- Sits in a cable gland between the nut and the rubber sealing sleeve. It passes the nut's push on to the sleeve and steadies the cable where it leaves.
- Heights are in mm from the foot of the gland's thread, with the nut tight.
- Neck: bore 21.0 at height 4, opening to 21.2 at its end, height 14.
- Rubber sleeve: 21 outside, 15.5 inside, 7.7 long, standing on a seat at height 4. It should be squeezed by 0.9.
- Nut: inner cone 22.2 across at 15.5, narrowing to 17.1 at 22.8.
- Cable: 15.5 jacket, threaded through by hand before the nut is tightened.
- A separate clamp takes the cable's pull.
- Outdoors, -30 to 40 °C. 90,000 a year.

The piece must push as a solid ring at one end and give way to the cable at the other. PA6 is tough enough for fingers that flex, and moulding makes them in one shot.

The first 3 mm is a closed ring, 20.8 mm across. It slides in the neck and bears squarely on the sleeve. The collet is 11 mm long, which puts its foot at height 10.8 and squeezes the sleeve by 0.9 mm.

From there six slots, 1.4 mm wide, divide it into fingers 8 mm long. Their tips are moulded to a 14.6 mm bore, so the 15.5 mm jacket spreads them as it is threaded through. The outside tapers over the last 4 mm at the same slope as the nut's cone, which presses the tips back onto the jacket. The slots are open outward and at the end, so blades of the mould form them.

CAD program (CadQuery, mm):

```python
"""Cable collet. z = 0 is the foot of its closed ring, at height 10.8 in the gland; z runs toward the fingers' tips."""

import cadquery as cq

SLOPE = 0.01  # draft of moulded faces
GRIP_D = 14.6
COLLET_L = 11

collet = (
    cq.Workplane("XZ")
    .polyline(
        [
            (8.1, 0),
            (10.4, 0),
            (10.3, COLLET_L - 4),
            (8.9, COLLET_L),
            (GRIP_D / 2, COLLET_L),
            (GRIP_D / 2, COLLET_L - 1),
            (8, COLLET_L - 3),
        ]
    )
    .close()
    .revolve(360, (0, 0, 0), (0, 1, 0))
)

slot_depth = COLLET_L - 3
widening = 2 * slot_depth * SLOPE
slot = (
    cq.Workplane("XY", origin=(9, 0, 3))
    .rect(6, 1.4)
    .workplane(offset=slot_depth)
    .rect(6 + widening, 1.4 + widening)
    .loft(ruled=True)
)
for i in range(6):
    collet = collet.cut(slot.rotate((0, 0, 0), (0, 0, 1), i * 60))

result = collet
```
